Each finger of a small parallel claw is two of these plates, stacked and held together near the tip by an M3 screw.
- Datum: the finger's front pivot, x toward the tip, y away from the other finger, in mm.
- The rear pivot is at (-21, 9.25). Both pivots are M3 pins, and the finger moves without turning.
- When the claw is shut, the centre line between the fingers is at y -6.1.
- The gripping face should end about 35 mm ahead of the front pivot.
- It must hold a 100 g smooth block by friction, and pinch a sheet of card. Under load the pivots' play lets the tips spread slightly.
- At stall each finger presses with 17 N when nearly shut, and with up to 37 N wide open.
- The other finger is a mirror image, and one shape should serve both. 6,000 plates a year.

A flat plate can be turned over for the other hand, so one laser-cut shape in 3 mm 5052 makes both fingers. Two stacked give a gripping face 6 mm wide.

A 9 mm wide heel joins the two pivots, which are reamed to 3.05 because their play grows toward the tip. From there a bar 5 mm deep runs forward. Just ahead of the heel, 37 N at about 25 mm acts on 6 x 5 mm: 37 x 25.5 / 25 = 38 MPa.

The last 10 mm steps inward to y -6.0 and forms the pad, just short of the centre line. It leans in by 0.3° toward the tip, 0.05 mm over its length. When the grip takes up the play and the tips spread, the pad comes to lie flat, and thin card is held at the tip first. Four V-grooves, 0.5 mm deep at 2 mm pitch, give it bite and cost nothing extra in the laser cut.

The model, in CadQuery:

```python
"""Finger plate. Guide pivot at the origin, the tip along +x, the serrated pad toward -y."""

from math import atan2, degrees, hypot, radians, sin, tan
import cadquery as cq

M3_HOLE = 3.2
PLATE = 3
MODULE = 1.5
TEETH = 19
GEAR_X, GEAR_Y = 28, MODULE * TEETH / 2
GUIDE_X, GUIDE_Y = 49, 5
LINK_L = 31                  # cranks and guide links: a parallelogram
CRANK_W = 9
PIVOT_HOLE = 3.05
CRANK_SHUT = 2
FINGER_L, FINGER_W, PAD_L, PAD_PITCH, PAD_GROOVE = 35, 5, 10, 2, 0.5
PAD_TOE = 0.3                # degrees that a pad leans in at its tip: it lies flat once the grip has taken up the pivots' play
TIP_SCREW = (29, -1.8)
HEEL = (GEAR_X - GUIDE_X, GEAR_Y - GUIDE_Y)      # a finger's crank pivot from its guide pivot
PAD_Y = -round(GUIDE_Y + LINK_L * sin(radians(CRANK_SHUT)) - 0.05, 1)


def row(count, pitch):
    return [(k - (count - 1) / 2) * pitch for k in range(count)]


pad, toe = FINGER_L - PAD_L, PAD_L * tan(radians(PAD_TOE))
finger = (
    cq.Workplane("XY")
    .polyline([(0, -FINGER_W / 2), (pad - 4, -FINGER_W / 2), (pad, PAD_Y), (FINGER_L, PAD_Y - toe), (FINGER_L, -FINGER_W / 2),
               (FINGER_L - FINGER_W, FINGER_W / 2), (0, FINGER_W / 2)])
    .close()
    .extrude(PLATE)
    .edges("|Z")
    .filter(lambda e: e.Center().x > 1)
    .fillet(1)
)
heel = (
    cq.Workplane("XY")
    .transformed(offset=(HEEL[0] / 2, HEEL[1] / 2, 0), rotate=(0, 0, degrees(atan2(HEEL[1], HEEL[0]))))
    .slot2D(hypot(*HEEL) + CRANK_W, CRANK_W)
    .extrude(PLATE)
)
p = finger.union(heel)

for x in row(4, PAD_PITCH):
    groove = (
        cq.Workplane("XY")
        .center(pad + PAD_L / 2 + x, PAD_Y - PAD_GROOVE)
        .polygon(4, 4 * PAD_GROOVE)
        .extrude(PLATE)
    )
    p = p.cut(groove)

pivots = cq.Workplane("XY").pushPoints([(0, 0), HEEL]).circle(PIVOT_HOLE / 2).extrude(PLATE)
tip_screw = cq.Workplane("XY").center(*TIP_SCREW).circle(M3_HOLE / 2).extrude(PLATE)

result = p.cut(pivots).cut(tip_screw)
```
